- Removable idle side of a robot's shoulder fork; it supports the upper arm on the side away from the drive and houses cables. 400 a year.
- Datum: shoulder axis and arm's middle plane. X points to P, 120 mm away. Angles run from X, anticlockwise as seen from outside; Y is at 90°.
- Shoulder: joint face 51 from the plane. On an 84 circle about P: M5 threads at 32, 74, 160, 268, 304 and 347°, 5 mm dowels at 53 and 283°.
- Bearing: 55 × 72 × 9, 36 to 45 from the plane. The drive side locates the arm, so nothing may strain it.
- Upper arm: face at 45. Away from P it sweeps beyond radius 63.
- Cables pass the bearing's centre and an opening into the shoulder: 70 mm about P, drawn out to a 15 mm radius about X 84, Y -18, where the harness comes through.
- Cover: seat at 72, ends of radius 54 and 56 about axis and P, six M3 screws.
- Crash finger: 11 mm, at X 49.5; foot 16 × 52, underside at 55. It pushes sideways with 14 kN, rising to 24 as it bends.
- About the shoulder axis: a 4 mm zero pin into the upper arm, at radius 41 and 122°; an M3 post for the harness's tie, on the cover's side at radius 34 and 342°; a hose guide on the outer flank, with M4 screws at 174, 185 and 209°, 67 from the plane.
- Dust, spatter.

A deep tray with a boss on one side and a rim on the other suits a sand casting in A356. It needs no core, and both sides are then milled.

The spigot is 54.9 mm, 0.1 under the bearing's bore, and the ring is bonded on it. The bearing so stays where the drive side puts it. A 45 mm hole through the spigot passes the cables. One dowel has a reamed hole and the other a slot.

The tray's floor lies at 59, which leaves 8 mm over the joint face. A pad round the crash finger deepens its seat from 4 to 7 mm. Between its rounded corners the seat's end is flat over only 7 of its 16 mm. At 24 kN that flat sees 24,000 / (7 × 7) = 490 MPa, and the whole end still 24,000 / (16 × 7) = 214 MPa once the corners bear too. A356-T6 yields at about 200 MPa, so the end will crush locally; how far is to be tested. A crash that bends the finger so leaves its foot loose, and both finger and cheek must then be renewed. Below the seat a slot lets the finger bend 5.5 mm each way. The barrel's radius is 60, which clears the upper arm by 3.

CAD program (CadQuery, mm):

```python
"""Shoulder cheek. The shoulder axis is at (-100, 140), and P lies 120 from it, 32 degrees below +X, so angles here are 32 less than in the brief.
z = 0 is the arm's middle plane, and +Z points outward, to the cover."""

import math
import cadquery as cq

J2_OFFSET, J2_HEIGHT = 100, 350
STOCK = 2
LEAD = 0.5
CAST_R = 3
PITCH = {3: 0.5, 4: 0.7}
CLEAR = {5: 5.5}
SINK = {5: 10}
CLOSE_FIT = 0.02  # play of a dowel across its slot
FLOAT, GLUE_GAP = 0.5, 0.1  # an idle bearing's play on its spigot, along and across: it is bonded where the drive side puts it
DOWEL_SLIDE = 0.5  # the second dowel of a pair has this much room each way in its slot
ZERO = 4  # the pin or blade that sets an axis to its zero


def polar(r, angle, centre=(0, 0)):
    return centre[0] + r * math.cos(math.radians(angle)), centre[1] + r * math.sin(math.radians(angle))


def turned_by(points, angle, centre=(0, 0)):
    c, s = math.cos(math.radians(angle)), math.sin(math.radians(angle))
    return [(centre[0] + x * c - y * s, centre[1] + x * s + y * c, *rest) for x, y, *rest in points]


def rounded_box(x0, x1, y0, y1, r):
    return [(x1 - r, y0 + r, r), (x1 - r, y1 - r, r), (x0 + r, y1 - r, r), (x0 + r, y0 + r, r)]


def hollow(a, b, r):
    """The hollow of radius r that runs from circle a on to circle b."""
    span, ra, rb = math.dist(a[:2], b[:2]), a[2] + r, b[2] + r
    turn = math.degrees(math.atan2(b[1] - a[1], b[0] - a[0]) - math.acos((ra ** 2 + span ** 2 - rb ** 2) / (2 * ra * span)))
    return (*polar(ra, turn, a), -r)


def waisted(a, b, r):
    return [a, hollow(a, b, r), b, hollow(b, a, r)]


def grown(circles, by):
    return [(x, y, r + by) for x, y, r in circles]


B2_CENTRES = 120
BEARING_6811 = (55, 72, 9)
DOWEL = 5
STOP_FOOT = (16, 52)
COVER_INSET = 4.6

SHOULDER_ENDS = ((0, 0, 54), (B2_CENTRES, 0, 56))
SHOULDER_WAIST = 110
SHOULDER_COVER = waisted(*SHOULDER_ENDS, SHOULDER_WAIST)
SHOULDER_COVER_SCREWS = [polar(SHOULDER_ENDS[end][2] - COVER_INSET, angle, SHOULDER_ENDS[end])
                         for end, angle in ((0, 180), (0, 90), (0, -90), (1, 100), (1, -100), (1, 0))]
TURRET_Z = 210  # underside of the shoulder
SH_FORK, SH_RING, SH_RIM, SH_TRAY = 51, 46, 72, 59  # half widths
SH_FRONT = -73
SH_BACK = 85
SH_J2, SH_SLOPE, BARREL_R = (-J2_OFFSET, J2_HEIGHT - TURRET_Z), -32, 60
SH_MOTOR = polar(B2_CENTRES, SH_SLOPE, SH_J2)
SH_WAIST = 90  # this hollow just holds the whole rim of the cover, and leaves the upper arm room to fold back
SH_CHEEK = turned_by(waisted((0, 0, BARREL_R), (B2_CENTRES, 0, 57.2), SH_WAIST), SH_SLOPE, SH_J2)
SH_COVER_SCREWS = turned_by(SHOULDER_COVER_SCREWS, SH_SLOPE, SH_J2)
SH_SKIRT = [(0, 0), (6, 4.5), (12, 11.5), (18, 20.5), (23, 31)]  # across the cheek, and how far the turret draws in there
SH_WINDOW = [(*SH_MOTOR, 35), (-38, 80, 15)]  # it stays inside the cheek's tray
SH_CHEEK_SCREWS = [polar(42, a, SH_MOTOR) for a in (128, 0, 42, 236, 272, 315)]  # the first stands over the top wall
SH_DOWELS = [polar(42, a, SH_MOTOR) for a in (21, 251)]
J2_STOP_R, J2_PIN, J2_PIN_ROOT, J2_PIN_BEND = 49.5, 11, 55, 4.5
J2_FINGER_FILLET = 2  # the finger bends above its rounded root, and does not crack there
J2_FOOT = turned_by(rounded_box(J2_STOP_R - STOP_FOOT[0] / 2, J2_STOP_R + STOP_FOOT[0] / 2, -STOP_FOOT[1] / 2, STOP_FOOT[1] / 2, 4.5), SH_SLOPE, SH_J2)
J2_STOP_SCREWS = turned_by([(J2_STOP_R, -19), (J2_STOP_R, 19)], SH_SLOPE, SH_J2)
SH_TIE_ANGLE = -50
SH_TIE = polar(34, SH_TIE_ANGLE, SH_J2)
UA_FORK = 45
J2_ZERO_R = 41


def outline(circles, z=0):
    """The closed wire round a list of circles."""
    pairs = list(zip(circles, [*circles[1:], circles[0]]))
    normals = [math.degrees(math.atan2(b[1] - a[1], b[0] - a[0]) - math.acos(max(-1, min(1, round((a[2] - b[2]) / math.dist(a[:2], b[:2]), 12))))) for a, b in pairs]
    path = cq.Workplane("XY", origin=(0, 0, z)).moveTo(*polar(circles[0][2], normals[-1], circles[0]))
    for (a, b), before, after in zip(pairs, normals[-1:] + normals, normals):
        sweep = (after - before) % 360 - (360 if a[2] < 0 else 0)
        end, following = polar(a[2], after, a), polar(b[2], after, b)
        path = path.threePointArc(polar(a[2], before + sweep / 2, a), end)
        if math.dist(end, following) > 1e-3:
            path = path.lineTo(*following)
    return path.close()


def prism(circles, z0, z1, draft=0):
    """An outline drawn from z0 to z1; it narrows on the way by the draft angle."""
    if not draft:
        return outline(circles, z0).extrude(z1 - z0)
    end = grown(circles, -abs(z1 - z0) * math.tan(math.radians(draft)))
    return cq.Workplane(obj=cq.Solid.makeLoft([outline(circles, z0).val(), outline(end, z1).val()], True))


def rods(d, z0, z1, points):
    """Cylinders from z0 to z1."""
    return cq.Workplane("XY", origin=(0, 0, z0)).pushPoints(points).circle(d / 2).extrude(z1 - z0)


def tapped(size, depth):
    """A blind thread, from the origin down; it is drilled a little deeper than depth."""
    drill = round(size - PITCH[size], 1)
    drilled_to = depth + 3 * PITCH[size]
    return (
        cq.Workplane("XZ")
        .polyline([
            (0, 0), (size / 2, 0), (size / 2, -depth), (drill / 2, -depth), (drill / 2, -drilled_to),
            (0, -drilled_to - drill / 2 / math.tan(math.radians(70))),
        ])
        .close()
        .revolve(360, (0, 0, 0), (0, 1, 0))
    )


# The peanut-shaped cheek with its share of the round turret
inner, floor = SH_FORK - STOCK, 0.5
top = SH_RIM + STOCK
cheek = prism(SH_CHEEK, inner, top, math.degrees(math.atan(1 / (top - inner))))
steps = [(inner + w * (top - inner) / SH_SKIRT[-1][0], by, 0.04 * w) for w, by in SH_SKIRT]
skirt = cq.Solid.makeLoft([
    outline([
        (SH_FRONT + 6 + by, floor + 5 + rise, 5),
        (SH_BACK - 6 - by, floor + 5 + rise, 5),
        (SH_BACK - 21 - by, 108 - by, 20),
        (SH_FRONT + 6 + by, 100 - by / 2, 5),
    ], w).val()
    for w, by, rise in steps
])
cheek = cheek.union(cq.Workplane(obj=skirt))

# The cast tray
tray = prism(turned_by(grown(SHOULDER_COVER, -7.5), SH_SLOPE, SH_J2), top, SH_TRAY, 3)
cheek = cheek.cut(tray.faces("<Z").edges().fillet(CAST_R))
cheek = cheek.union(prism(grown(J2_FOOT, 5), SH_TRAY - 1, SH_TRAY + 3, 3))  # a pad round the J2 stop

# Joint face and cover face
cheek = cheek.intersect(
    cq.Workplane("XY", origin=(0, 0, SH_FORK)).box(800, 800, SH_RIM - SH_FORK, centered=(True, True, False))
)

# Inner face with the hollow spigot of the idle bearing
bore, _, width = BEARING_6811
tip = UA_FORK - width
shoulder = UA_FORK + FLOAT
spigot = rods(bore - GLUE_GAP, tip, shoulder, [SH_J2]).faces("<Z").chamfer(LEAD)
cheek = (
    cheek
    .union(rods(2 * BARREL_R - 3, SH_RING, SH_FORK, [SH_J2]))
    .union(rods(bore + 4, shoulder, SH_RING, [SH_J2]))
    .union(spigot)
)

# Cable way, with a lead-in at both mouths
way_r = (bore - 10) / 2
cable_way = (
    cq.Workplane("XZ", origin=(*SH_J2, 0))
    .polyline([
        (0, tip - LEAD), (way_r + 2 * LEAD, tip - LEAD), (way_r, tip + LEAD),
        (way_r, SH_TRAY - LEAD), (way_r + 2 * LEAD, SH_TRAY + LEAD), (0, SH_TRAY + LEAD),
    ])
    .close()
    .revolve(360, (0, 0, 0), (0, 1, 0))
)
cheek = cheek.cut(cable_way)

# Cable window
cheek = cheek.cut(prism(SH_WINDOW, SH_RIM, SH_FORK - 0.5))

# Seat of the J2 stop, with room for its finger to bend and for its root
bend = turned_by([(J2_STOP_R, side * J2_PIN_BEND, J2_PIN / 2 + 1) for side in (-1, 1)], SH_SLOPE, SH_J2)
cheek = (
    cheek
    .cut(prism(J2_FOOT, SH_TRAY + 4, J2_PIN_ROOT))
    .cut(prism(bend, J2_PIN_ROOT, SH_RING - 0.5))
    .cut(rods(J2_PIN + 2 * J2_FINGER_FILLET + 0.5, J2_PIN_ROOT, J2_PIN_ROOT - 1, [polar(J2_STOP_R, SH_SLOPE, SH_J2)]))
    .cut(rods(5, J2_PIN_ROOT, SH_RING, J2_STOP_SCREWS))
)

# The dowel slot points at the other dowel of the pair, so it takes up the scatter of their distance
slot, reamed = SH_DOWELS
slot_angle = math.degrees(math.atan2(reamed[1] - slot[1], reamed[0] - slot[0]))
dowel_slot = (
    cq.Workplane("XY", origin=(*slot, SH_FORK))
    .slot2D(2 * DOWEL_SLIDE + DOWEL + CLOSE_FIT, DOWEL + CLOSE_FIT, slot_angle)
    .extrude(SH_TRAY + 1 - SH_FORK)
)
cheek = (
    cheek
    .cut(dowel_slot)
    .cut(rods(DOWEL, SH_FORK, SH_TRAY + 1, [reamed]))
    .cut(rods(ZERO, SH_RING, SH_TRAY + 1, [polar(J2_ZERO_R, 90, SH_J2)]))
)

# Cheek screws
cheek = (
    cheek
    .cut(rods(CLEAR[5], SH_TRAY + CAST_R + 1, SH_FORK, SH_CHEEK_SCREWS))
    .cut(rods(SINK[5], SH_TRAY + CAST_R + 1, SH_TRAY - 1, SH_CHEEK_SCREWS))
)

# Tie post and cover screws
cheek = cheek.cut(tapped(3, 7).translate((*SH_TIE, SH_TRAY)))
for x, y in SH_COVER_SCREWS:
    cheek = cheek.cut(tapped(3, 7.5).translate((x, y, SH_RIM)))

# Plugged threads for a hose guide, in the round flank
plug = tapped(4, 5.2 + 1).rotate((0, 0, 0), (0, 1, 0), 90).translate((BARREL_R, 0, 67))
for angle in (142, 153, 177):
    cheek = cheek.cut(plug.rotate((0, 0, 0), (0, 0, 1), angle).translate((*SH_J2, 0)))

result = cheek
```
